The rear axle of a small tug has a square end on each side, 56 by 56, which sits in a notch of an upright steel wall 15 thick. We need the piece that closes each notch from above.

Take the axle's centre as datum. The top of the square is at 28, level with a ledge on either side of it. The ledges run from 30 to 57 out from the centre, and end at upright shoulders. Each has an M8 thread at 42. Above them 97 mm are free.

A rubber pad and the tug's weight press the square up with 1.1 kN. In a hard start each end also twists with 40 N m, first one way and then the other in braking. The square must not work loose. Two per tug make 160 a year.

Twisting, the square bears on the clamp near its edge, about 24 from the centre. To stay flat against it, the square must be pressed up with 40 / 0.024 = 1.7 kN. The steady 1.1 kN hold only 1100 x 0.024 = 26 N m, so with them alone the square tips off the clamp in a hard start and rocks on its pad, however stiff the clamp is. The pad's designer is therefore asked for harder rubber, about 70 Shore A instead of 50, in the same size of 48 x 15 x 6. Squeezed by 1 as before, this pad must press with 1.8 kN. With some 0.2 kN of the tug's weight that makes 2 kN, which hold 2000 x 0.024 = 48 N m and leave 0.3 kN for the rubber to slacken. The clamp is sized for these 2 kN. The piece is a short beam on two screws 84 apart, and these 2 kN load it most in the middle, when nothing twists.

A plain length of S235 flat bar, 15 by 25, does this. It is sawn to 108, drilled twice to 9 and zinc plated. The 15 matches the wall. Stood on edge, 25 high, the beam then sees about 27 MPa and bends by under 0.01 mm. Laid out only 12 high it would still hold, but would bend nine times as far, and the square could start to fret.

The length leaves 3 to each shoulder. The bar rests on both ledges, so the screws clamp steel to steel and their force doesn't pass through the axle.

The part in build123d (millimetres):

```python
"""Axle clamp.

The origin lies in the middle of its underside, 28 above the axle's centre; x runs along the bar and z up.
"""

import math
from collections import namedtuple
from build123d import *

def tan(degrees):
    return math.tan(math.radians(degrees))


SIDES = (-1, 1)
UP = (0, 0, 1)
DOWN = (0, 0, -1)
Bore = namedtuple("Bore", "kind d at along depth")  # kind: drill, ream, tap or blind tap
PITCH = {3: 0.5, 4: 0.7, 5: 0.8, 6: 1, 8: 1.25, 10: 1.5, 12: 1.75, 16: 1.5}  # M16 x 1.5: the thread of panel connectors, EN 60423
CLEAR = {3: 3.4, 4: 4.5, 5: 5.5, 6: 6.6, 8: 9, 10: 11}
CLAMP_SIZE, CLAMP_PITCH = (108, 15, 25), 84


def on(point, axis=UP, x=None):
    """The place at a point whose z runs along the axis."""
    return Plane(point, x_dir=x, z_dir=axis).location


CLAMP_BORES = [Bore("drill", CLEAR[8], (side * CLAMP_PITCH / 2, 0, CLAMP_SIZE[2]), DOWN, CLAMP_SIZE[2]) for side in SIDES]


def rod(d, low, high, place=Pos(), mode=Mode.ADD):
    with Locations(place * Pos(0, 0, (low + high) / 2)):
        Cylinder(d / 2, high - low, mode=mode)


def block(x, y, z, mode=Mode.ADD):
    """A box between two values on each axis; one number is a width about 0."""
    spans = [span if isinstance(span, tuple) else (-span / 2, span / 2) for span in (x, y, z)]
    with Locations(tuple(sum(span) / 2 for span in spans)):
        Box(*(abs(high - low) for low, high in spans), mode=mode)


def core_drill(d):
    return round(d - PITCH[d] + 0.01, 1)


def core_depth(bore):
    """How far the tap drill's full diameter goes into a blind hole."""
    return bore.depth + 3 * PITCH[bore.d]


def drill(bores):
    for bore in bores:
        place = on(bore.at, bore.along)
        rod(bore.d, 0, bore.depth, place, Mode.SUBTRACT)
        if bore.kind == "blind tap":
            core = core_drill(bore.d)
            rod(core, 0, core_depth(bore), place, Mode.SUBTRACT)
            with Locations(place * Pos(0, 0, core_depth(bore))):
                Cone(core / 2, 0, core / 2 / tan(59), align=(Align.CENTER, Align.CENTER, Align.MIN), mode=Mode.SUBTRACT)


with BuildPart() as clamp:
    block(*CLAMP_SIZE[:2], (0, CLAMP_SIZE[2]))
    drill(CLAMP_BORES)

result = clamp.part
```
